Something has to push a floor robot's bumper forward again after each touch. The bumper moves 4 mm straight back and may also swing a little to either side. I want at least 1 N on it at rest and no more than 4.5 N at full travel, for a few hundred thousand strokes in dusty, sometimes damp air.

The datum is the midpoint between two screw bosses, level with their tops; they stand 14 mm apart and take 2.2 mm screws. The bumper's inner wall is an arc of 157 mm radius about a point 132.5 mm behind the datum, and it can be pushed on from 0 to 13 mm above it. A ceiling lies 8.5 mm up. The chassis wall, whose inner face is 13.6 mm ahead, has a notch 76 mm wide down to 0.5 mm above the datum. A circuit board stands on edge 10.4 to 11.6 mm ahead, 0.2 mm below the datum, and must not rise. We build 60,000 robots a year, one spring each.

Two separate arms push on the bumper left and right of its middle, so it also comes back straight after a swing. One leaf does this: a foot 23 mm wide under the two screws, a bend up behind the chassis wall, and an arm 5 mm high to each side through the notch. The foot also covers the circuit board's upper edge.

It is blanked and formed from 0.4 mm stainless 301. From foot to contact each arm is free over about 36 mm. Its stiffness is 3 x 190,000 x 0.0267 / 36³ = 0.33 N/mm, so 0.65 N/mm for the pair. The arms are bent 3 degrees further than they sit, a preload of 1.8 mm. That gives about 1.2 N at rest and 3.8 N at full travel.

At full travel each arm's root sees 1.9 N x 36 mm / 0.133 mm³ = 510 MPa, well within this steel's spring temper.

The last 4 mm of each arm turn back by 45 degrees, so a rounded elbow slides on the bumper and no edge scrapes it.

The part in FreeCAD (millimetres):

```python
"""Bumper spring, drawn as it sits against the bumper at rest; it is formed with its arms leaning 3 degrees further ahead.

Ahead is -y and up is +z; the datum between the screw bosses lies at (0, -135, 55.5).
"""

import math
import FreeCAD as App
import Part
from FreeCAD import Vector

SMALL_CLEAR = 2.4
LEAF_T, LEAF_Y, LEAF_Z, LEAF_TOP, LEAF_SCREWS = 0.4, -147.6, 55.5, 63.6, [(7, -135), (-7, -135)]
LEAF_R, LEAF_ROOT, LEAF_ARM, LEAF_ANGLE, LEAF_TIP, LEAF_FLICK, LEAF_BAND = 2.5, 14, 33.5, 8, 4, 45, 5


def polar(r, angle, about=(0, 0)):
    return about[0] + r * math.cos(math.radians(angle)), about[1] + r * math.sin(math.radians(angle))


def outline(*corners):
    """A polygon of corners (x, y) or (x, y, radius)."""
    points = [Vector(c[0], c[1], 0) for c in corners]
    runs = []
    for i, corner in enumerate(corners):
        p = points[i]
        if len(corner) < 3:
            runs.append([p])
            continue
        r = corner[2]
        u = (points[i - 1] - p).normalize()
        v = (points[(i + 1) % len(points)] - p).normalize()
        bend = u.getAngle(v) / 2
        reach = r / math.tan(bend)
        middle = p + (u + v).normalize() * (r / math.sin(bend) - r)
        runs.append([p + u * reach, middle, p + v * reach])
    edges = []
    for i, run in enumerate(runs):
        if len(run) == 3:
            edges.append(Part.Arc(*run).toShape())
        edges.append(Part.LineSegment(run[-1], runs[(i + 1) % len(runs)][0]).toShape())
    return Part.Face(Part.Wire(edges))


def prism(face, z0, z1):
    return face.translated(Vector(0, 0, z0)).extrude(Vector(0, 0, z1 - z0))


def along_x(face, x0, x1):
    """A sketch in y and z, extruded along x."""
    turn = App.Placement(Vector(0, 0, 0), App.Rotation(Vector(1, 1, 1), 120))
    return prism(face, x0, x1).transformed(turn.toMatrix())


def leaf_line(offset):
    """The left half of the bumper spring seen from above: its rear face (0) or its front face (LEAF_T)."""
    lean, flick = math.radians(LEAF_ANGLE), math.radians(LEAF_FLICK)
    knee = (LEAF_ROOT - offset * math.tan(lean / 2), LEAF_Y - offset)
    elbow = polar(LEAF_ARM + offset * (math.tan(flick / 2) - math.tan(lean / 2)), -LEAF_ANGLE, knee)
    return [(*knee, LEAF_R + LEAF_T - offset), (*elbow, LEAF_R + offset), polar(LEAF_TIP + offset * math.tan(flick / 2), LEAF_FLICK - LEAF_ANGLE, elbow)]


foot, half = LEAF_SCREWS[0][1] + 4.5, LEAF_SCREWS[0][0] + 4.5
side = outline((foot, LEAF_Z), (LEAF_Y - LEAF_T, LEAF_Z, LEAF_R + LEAF_T), (LEAF_Y - LEAF_T, LEAF_TOP), (LEAF_Y, LEAF_TOP), (LEAF_Y, LEAF_Z + LEAF_T, LEAF_R), (foot, LEAF_Z + LEAF_T))
arm = prism(outline((0, LEAF_Y), *leaf_line(0), *leaf_line(LEAF_T)[::-1], (0, LEAF_Y - LEAF_T)), LEAF_TOP - LEAF_BAND, LEAF_TOP)

leaf = along_x(side, -half, half)
leaf = leaf.multiFuse([arm, arm.mirror(Vector(0, 0, 0), Vector(1, 0, 0))]).removeSplitter()
for x, y in LEAF_SCREWS:
    leaf = leaf.cut(Part.makeCylinder(SMALL_CLEAR / 2, 2, Vector(x, y, LEAF_Z - 1)))

result = leaf
Part.show(result)
```
